Under each leg of a spraying drone goes a soft shoe that grips wet ground and keeps stones off the leg's end. Taking as datum the point where the leg's axis meets the ground, the leg is a hollow tube that leans 3.5°, ends 6.7 mm up, and measures 22 mm outside and 18.6 mm inside at its end, where a chamfer leaves 75 mm² of face, and widens slowly upward. The shoe must stay on when the leg is pulled from mud, carry 200 N in a hard landing, and reach at least 30 mm outward from the datum to steady the machine on slopes; sun, water and diluted sprays reach it, and 4,000 are needed a year.

Sun and water suggest EPDM, pressed in a closed mould. Oily spray additives swell it, so a soak test is due.

The socket follows the leg's lean and is about 0.9 mm tighter than the leg over some 15 mm. That grip should hold it without glue, to be tried in mud, and a worn foot pulls off. Being rubber, it also strips off the mould's core despite the slant and the pocket for the leg's toe: even pulled straight off, the socket's mouth stretches from 68 to 110 mm round, by 62%, and EPDM bears over 200%. It goes on over the leg's toe in the same way, with soapy water.

Round the leg stands a boss 32 mm across at the ground, 22 mm high and drafted 3°, which leaves 2.7 to 5.4 mm of rubber at the top. Below the leg's end lie 6.7 mm of rubber. In a hard landing the tube's 75 mm² end face alone would press with 2.7 MPa; with the floor described below, the face is 296 mm² and presses with 0.7 MPa.

A toe 22 mm wide runs outward to 36 mm, to widen the stance where the machine would tip. It is 14 mm high with rounded upper edges, so that mud and stubble slide off.

Rubber alone would be too soft to steady the machine. About to tip, the full machine of 12.6 kg stands on two feet with 62 N each; at the tip of the 20 mm that stand clear of the boss, and with a modulus of about 5 MPa, a solid rubber toe 9 mm high would bend by 62 × 20³ / (3 × 5 × 1,340) = 25 mm, so it would simply fold up. Firm support would end at the boss, 16 mm out, 14 mm short of the need. The shoe's toe therefore has a pocket for a toe on the leg itself, which is asked of the leg's designer: in the leg's glass-filled nylon, level and round-ended, 16 mm wide, 5 mm thick, with its underside 6.7 mm up, and reaching 33 mm out from the datum. The leg's wall, 1.7 mm thick there, is too thin to hold such a toe by itself, so the toe must run on across the leg's end as a 5 mm floor, with an 8 mm hole in which the core of the leg's mould is held.

With a modulus of about 5,000 MPa when damp, the leg's toe bends by only 62 × 22³ / (3 × 5,000 × 167) = 0.3 mm at the point of tipping, so firm support reaches 33 mm out, 3 mm beyond the need. A hard landing on the toe's tip, 22 mm clear of the leg, bends it with 200 × 22 / (16 × 5² / 6) = 66 MPa, and this nylon bears about 100 MPa even when damp. Over the leg's toe lie 2.3 mm of rubber, and 1.6 mm at its upper edges. Shoe and leg belong together: on a leg without the toe, the rubber would fold up round an empty pocket. The leg as it stands has neither toe nor floor yet, and must get both before the shoe is made.

The part in CadQuery (millimetres):

```python
"""Foot."""

from math import radians, tan
import cadquery as cq

ARM_Z = 362
DRAFT = 1
LEG_R, LEG_LEAN = 208, 3.5
LEG_END = 356
LEG_DS = (28, 29, 22)
FOOT_D, FOOT_H, TOE_REACH, FOOT_GRIP = 29, 22, 36, 0.2
LEG_TOE_REACH, LEG_TOE_W, LEG_TOE_ZS = 33, 16, (6.7, 11.7)  # the leg's own toe, which stiffens the shoe's


def turned(*profile):
    """A solid of revolution about Z through (radius, height) points."""
    return cq.Workplane("XZ").polyline(profile).close().revolve(360, (0, 0, 0), (0, 1, 0))


def boss(d, z0, z1, draft=DRAFT):
    """A drafted round that is d across at z0 and narrows toward z1."""
    return turned((0, z0), (d / 2, z0), (d / 2 - abs(z1 - z0) * tan(radians(draft)), z1), (0, z1))


FOOT_R = LEG_R + ARM_Z * tan(radians(LEG_LEAN))


def foot_socket():
    return (
        boss(LEG_DS[2] - FOOT_GRIP, LEG_END - 20, LEG_END)
        .rotate((0, 0, 0), (0, 1, 0), 180 - LEG_LEAN)
        .translate((LEG_R - FOOT_R, 0, ARM_Z))
    )


# sole with an outward toe
foot = (
    cq.Workplane("XY", origin=((TOE_REACH - 11) / 2, 0, 0))
    .slot2D(TOE_REACH + 11, 22)
    .extrude(14, taper=6)
    .faces(">Z")
    .edges()
    .fillet(3)
)
foot = foot.union(boss(FOOT_D + 3, 0, FOOT_H, 3)).faces(">Z").edges().fillet(1.2)
foot = foot.cut(foot_socket())

# pocket for the leg's toe
toe_pocket = (
    cq.Workplane("XY", origin=((LEG_TOE_REACH - LEG_TOE_W / 2) / 2, 0, LEG_TOE_ZS[0]))
    .slot2D(LEG_TOE_REACH + LEG_TOE_W / 2, LEG_TOE_W)
    .extrude(LEG_TOE_ZS[1] - LEG_TOE_ZS[0])
)

result = foot.cut(toe_pocket)
```
